The latch on a test socket's lid needs a spring that returns its hook under a catch. Datum: the latch's pivot axis; mm.
- Pivot pin: 1.2 across.
- The spring lives in a slot in the latch, 3.18 wide at its narrowest, with a round end of radius 1.25 about the axis.
- One end presses the slot's roof, which passes 1.25 above the axis and rises at 3° toward the rear.
- The other presses a seat on the lid, which passes 1.4 behind and below the axis and rises at 45°.
- The latch swings 20° from rest, and this tips the roof's rear end down.
- At rest the spring must beat the loaded hook's friction: 1.6 N × 0.3 × 5.0 = 2.4 N mm. At full swing, stay under 12 N mm to keep the finger force low.
- Oven air reaches 150 °C. The line uses 5,000 a year.

The torque band sets the wire. With 0.45 stainless spring wire, a mean diameter of 1.85 and about 5.6 turns, the rate is 190,000 × 0.45⁴ / (64 × 1.85 × 5.6) = 11.8 N mm per radian. A preload of 22° gives 4.5 N mm at rest, nearly twice the hook's friction, and 8.6 N mm at full swing. The wire then sees about 960 MPa.

The program draws the free spring: 5.52 turns of 1.87 mean diameter, with legs that converge at 7°. In the socket at rest, the two faces press the legs together to 29°. This winds the coil up by those 22°, to 5.58 turns, and narrows it to 1.85. A spring made to its rest shape would give 0 instead of 4.5 N mm there, and the hook would not return.

The coil is 2.3 outside, so the slot's round end holds it in line while the pin is pushed through. Its 1.4 bore clears the pin, and its 3.0 length clears the slot's sides.

Both legs are straight, so the coiler needs no extra bends. The roof leg is about 1.5 long and the seat leg about 1.7. Each meets its face at a small angle, 4° and 9°, so the tip bears and the coil stays free.

The part in build123d (millimetres):

```python
"""Latch spring, drawn free; at rest in the socket it is wound up by 22°.

Z runs along the pivot axis; -Y points to the rear, 7° above level, and +X up.
"""

from math import cos, radians, sin
from build123d import *

SEAT, SEAT_ANGLE = 1.4, 45  # from the pivot to the face that stops the latch's heel and bears its spring
SLOT_R = 1.25
ROOF_ANGLE = 3
LATCH_WIRE, LATCH_COIL_R, LATCH_PITCH = 0.45, 0.925, 0.46  # the mean radius is that at rest
TOE_R = 0.6
ROOF_LEG_ANGLE = 4
SEAT_LEG_ANGLE = 9
LATCH_PRELOAD = 22  # 4.5 N mm at rest


def polar(length, angle):
    return Vector(length * cos(radians(angle)), length * sin(radians(angle)))


def leg_length(distance, angle):
    """The latch spring's leg whose tip meets, at angle, a face that lies distance from the coil's axis."""
    return (distance - (LATCH_COIL_R + LATCH_WIRE / 2) * cos(radians(angle))) / sin(radians(angle))


LATCH_TURNS = 5.5 + (SEAT_ANGLE - SEAT_LEG_ANGLE - ROOF_ANGLE - ROOF_LEG_ANGLE) / 360
ROOF_LEG, SEAT_LEG = leg_length(SLOT_R, ROOF_LEG_ANGLE), leg_length(SEAT, SEAT_LEG_ANGLE)
# Turns and legs above are those at rest; the free coil has fewer turns and is wider
FREE_TURNS = LATCH_TURNS - LATCH_PRELOAD / 360
FREE_R = LATCH_COIL_R * LATCH_TURNS / FREE_TURNS


def wire_along(path, wire):
    with BuildPart() as spring:
        with BuildSketch(Plane(path @ 0, z_dir=path % 0)):
            Circle(wire / 2)
        sweep(path=path)
    return spring.part


def torsion_spring(wire, radius, pitch, turns, first_leg, last_leg, toe=0):
    with BuildLine() as path:
        Line((radius, -first_leg), (radius, 0))
        coil = Helix(pitch, turns * pitch, radius)
        knee = coil @ 1 + polar(last_leg, 360 * turns + 90)
        if toe:
            FilletPolyline(coil @ 1, knee, knee - (0, 0, toe), radius=TOE_R)
        else:
            Line(coil @ 1, knee)
    return wire_along(path.wire(), wire)


result = torsion_spring(LATCH_WIRE, FREE_R, LATCH_PITCH, FREE_TURNS, ROOF_LEG, SEAT_LEG)
```
